The winch of a delivery robot is built between two upright plates, each 8 mm thick, with 80 mm between them. Cross pieces join the plates at five places.

- The plates have reamed 6 mm holes, in line with each other. The plates' bearing seats must line up through these joints alone.
- Each joint is closed from outside by an M4 x 12 button-head screw, which must pull on the plate.
- Two of the pieces also guide a sliding acetal block, and one carries a turning acetal roller. Both have 8.1 mm bores, 80 mm of free length, and no lubrication.
- The block pulls sideways with up to 80 N at mid-span. Deflection there: at most 0.1 mm.
- All five should be the same piece. 100 a year.

Bright 6061 bar of 8 mm already has the diameter and surface that the acetal bores run on, so only the ends are turned.

The shoulders stand 80 mm apart and set the plates' distance. Beyond them, spigots of 5.97 mm enter the reamed holes and line up the plates. Each spigot is 7 mm long in an 8 mm plate, so the screw's head clamps the plate and not the rod. The M4 thread is 12 mm deep, which takes it 5 mm past the shoulder into the full section.

At mid-span 80 N gives 80 x 80 / 4 = 1,600 N mm, or 32 MPa in an 8 mm rod. It bends 0.06 mm, so the slide stays true.

CAD program (CadQuery, mm):

```python
"""Tie rod. Spaces the frames; two guide the slider, and one bears the pinch roller."""

import cadquery as cq

FRAME_IN = 40
SPIGOT_D = 6
SPIGOT = 7

diameter = 8
length = 2 * FRAME_IN

spigot = SPIGOT_D / 2 - 0.015
spigots = cq.Workplane("XY").cylinder(length + 2 * SPIGOT, spigot).edges("%CIRCLE").chamfer(0.4)
rod = (
    cq.Workplane("XY")
    .cylinder(length, diameter / 2)
    .edges("%CIRCLE")
    .chamfer(0.3)
    .union(spigots)
)
for end in (">Z", "<Z"):
    rod = rod.faces(end).workplane(origin=(0, 0, 0)).hole(4, 12)

result = rod
```
